Inside a tracked robot, the battery slides in from the rear, and the power electronics sit above it. One part must hold both. Twenty a year.

Datum: the hull's rear edge, its middle plane and the floor's upper face.

- The battery is 106 mm deep, 200 wide and 110 high, and weighs 5 kg. It runs between wear strips 3 mm thick and 25 mm wide, at 60 mm either side of the middle, below and above it.
- M4 screws come up through the floor 14 and 92 mm forward, 117 mm either side.
- On top: contactor and fuse box, M4 at 36 and 84 mm forward, 32 and 88 mm right; a control board on M3 standoffs at 27 and 93 mm forward, 17 mm right and 89 mm left.
- Two battery leads, 6 mm thick and not yet fused, rise at the rear, in the middle.
- Room: 106 mm forward, 130 mm either side. The contactor is 26 mm high, under a deck at 154 mm. The fuse box is 22 mm high, and its rear end lies under the deck frame, at 142 mm.
- If the robot rolls over, the battery may push up with 150 N.

The battery needs a tunnel and the electronics need a shelf, so one bent hat section does both. It is 2 mm 5052, laser-cut and bent four times, which needs no tooling of its own.

The inside is 201 mm wide and 116.5 mm high. That leaves 1 mm of side play and, between the strips, 0.5 mm of headroom. The top lies 118.5 mm above the floor, which leaves the contactor 9.5 mm under the deck and the fuse box 1.5 mm under the frame. The feet reach out to 127 mm and take clinch nuts, so the screws can be driven from below.

In a roll-over each strip pushes with 75 N, 40.5 mm from the wall: 3.0 N m. At the lead notch 84 mm of width is left: 3,040 / (84 × 2² / 6) = 54 MPa. The weakest section is in the walls, where the window leaves 32 mm. The bent corners pass a part of the moment on to them; even the whole would give 3,040 / (32 × 2² / 6) = 143 MPa, still below the 160 MPa at which 5052-H32 yields at the earliest.

The notch is 24 mm wide and 18 mm deep, open to the rear. Left bare, its cut edge would lie within 1 mm of an unfused lead and could chafe through the insulation. So 56 mm of rubber edge trim for 2 mm sheet is glued round it before the leads go in, of the kind without a steel core, which follows the 5 mm corners. With 2 mm of rubber on each side, 20 × 16 mm stays open, enough for both leads, and the nearer one is held 2 mm off the metal. Each wall has a 70 × 76.5 mm window, which saves weight.

The part in build123d (millimetres):

```python
"""Battery cage. The hull's rear edge lies at x = 292 and the floor's upper face at z = 53; +x points to the rear, +y to the right."""

import math
from build123d import *

LEFT, RIGHT = -1, 1
SIDES = (LEFT, RIGHT)
CLINCH_HOLE = {4: 5.4}
STANDOFF_HOLE = 4.2
SHEET = 3
FLOOR_Z = 50
REAR_X = 292
FLOOR_TOP = FLOOR_Z + SHEET
BULKHEAD_REAR = 186
BATTERY = (REAR_X - BULKHEAD_REAR, 200, 110)
SLIDE = (100, 25, 3)
HEADROOM = 0.5
BATTERY_Z = FLOOR_TOP + SLIDE[2]
CAGE_T, CAGE_X, CAGE_Y, CAGE_FOOT = 2, (188, 290), BATTERY[1] / 2 + 2.5, 127
CAGE_TOP = BATTERY_Z + BATTERY[2] + HEADROOM + SLIDE[2] + CAGE_T
CAGE_SKIN = [(CAGE_FOOT, FLOOR_TOP + CAGE_T), (CAGE_Y, FLOOR_TOP + CAGE_T), (CAGE_Y, CAGE_TOP), (-CAGE_Y, CAGE_TOP), (-CAGE_Y, FLOOR_TOP + CAGE_T), (-CAGE_FOOT, FLOOR_TOP + CAGE_T)]
CAGE_SCREWS = [(x, s * 117) for x in (200, 278) for s in SIDES]
BOARD = (232, -36)
BOARD_HOLES = [(x, y) for x in (-33, 33) for y in (-53, 53)]
CONTACTOR, FUSE, RELAY_EARS = (208, 60), (256, 60), 28


def outline_face(corners):
    """The face inside corners (x, y), (x, y, radius) or (x, y, -chamfer)."""
    points, ends, edges = [Vector(c[0], c[1]) for c in corners], [], []
    for k, p in enumerate(points):
        size = corners[k][2] if len(corners[k]) > 2 else 0
        back, on = (points[k - 1] - p).normalized(), (points[(k + 1) % len(points)] - p).normalized()
        half = math.radians(back.get_angle(on)) / 2
        cut = size / math.tan(half) if size > 0 else -size
        middle = p + (back + on).normalized() * (size / math.sin(half) - size) if size > 0 else None
        ends.append((p + back * cut, middle, p + on * cut))
    for (a, middle, b), following in zip(ends, ends[1:] + ends[:1]):
        if (a - b).length > 1e-6:
            edges.append(Edge.make_line(a, b) if middle is None else Edge.make_three_point_arc(a, middle, b))
        if (following[0] - b).length > 1e-6:
            edges.append(Edge.make_line(b, following[0]))
    face = Face(Wire(edges))
    return face if face.normal_at().Z > 0 else -face


class Outline(BaseSketchObject):
    """A sketch object from corners, each sharp, rounded or chamfered."""

    _applies_to = [BuildSketch._tag]

    def __init__(self, corners, mode=Mode.ADD):
        super().__init__(outline_face(corners), 0, None, mode)


def box_corners(x0, x1, y0, y1, size=0):
    return [(x0, y0, size), (x1, y0, size), (x1, y1, size), (x0, y1, size)]


def folded(skin, thick, radius, hand):
    """The section of a bent sheet: one skin as given, the other to its left (hand 1) or right (-1)."""
    points = [Vector(*p) for p in skin]
    ways = [(b - a).normalized() for a, b in zip(points, points[1:])]
    normals = [Vector(-w.Y, w.X) * hand for w in ways]
    near, far = [], []
    for k, p in enumerate(points):
        a, b = max(k - 1, 0), min(k, len(ways) - 1)
        q = p + (normals[a] + normals[b]) * (thick / (1 + normals[a].dot(normals[b])))
        turn = hand * ways[a].cross(ways[b]).Z
        radii = (0, 0) if a == b else (radius + thick, radius) if turn > 0 else (radius, radius + thick)
        near.append((p.X, p.Y, radii[0]))
        far.append((q.X, q.Y, radii[1]))
    return near + far[::-1]


def spot(x, y, z, way=(0, 0, 1)):
    """A place on a face whose z axis points out of the material."""
    return Plane((x, y, z), z_dir=way).location


def spots(points, z, way=1):
    return [spot(x, y, z, (0, 0, way)) for x, y in points]


def cut_at(places, profile):
    tool = Solid.revolve(Plane.XZ * outline_face(profile), 360, Axis.Z)
    with Locations(*places):
        add(tool, mode=Mode.SUBTRACT)


def drill(d, depth, places):
    cut_at(places, box_corners(0, d / 2, -depth, 0))


with BuildPart() as cage:
    with BuildSketch(Plane.YZ.offset(CAGE_X[0])):
        Outline(folded(CAGE_SKIN, CAGE_T, CAGE_T, 1))
    extrude(amount=CAGE_X[1] - CAGE_X[0])
    with BuildSketch(Plane.XY.offset(CAGE_TOP)):  # the battery's leads rise here; a rubber trim is glued round the edge
        with Locations((CAGE_X[1], 0)):
            RectangleRounded(36, 24, 5)
    extrude(amount=-CAGE_T, mode=Mode.SUBTRACT)
    with BuildSketch(Plane.XZ):  # a window in each wall
        Outline(box_corners(CAGE_X[0] + 16, CAGE_X[1] - 16, FLOOR_TOP + 22, CAGE_TOP - 20, 10))
    extrude(amount=CAGE_FOOT, both=True, mode=Mode.SUBTRACT)
    drill(CLINCH_HOLE[4], CAGE_T, spots(CAGE_SCREWS, FLOOR_TOP, -1))
    drill(CLINCH_HOLE[4], CAGE_T, spots([(x, y + s * RELAY_EARS) for x, y in (CONTACTOR, FUSE) for s in SIDES], CAGE_TOP))
    drill(STANDOFF_HOLE, CAGE_T, spots([(BOARD[0] + x, BOARD[1] + y) for x, y in BOARD_HOLES], CAGE_TOP))

result = cage.part
```
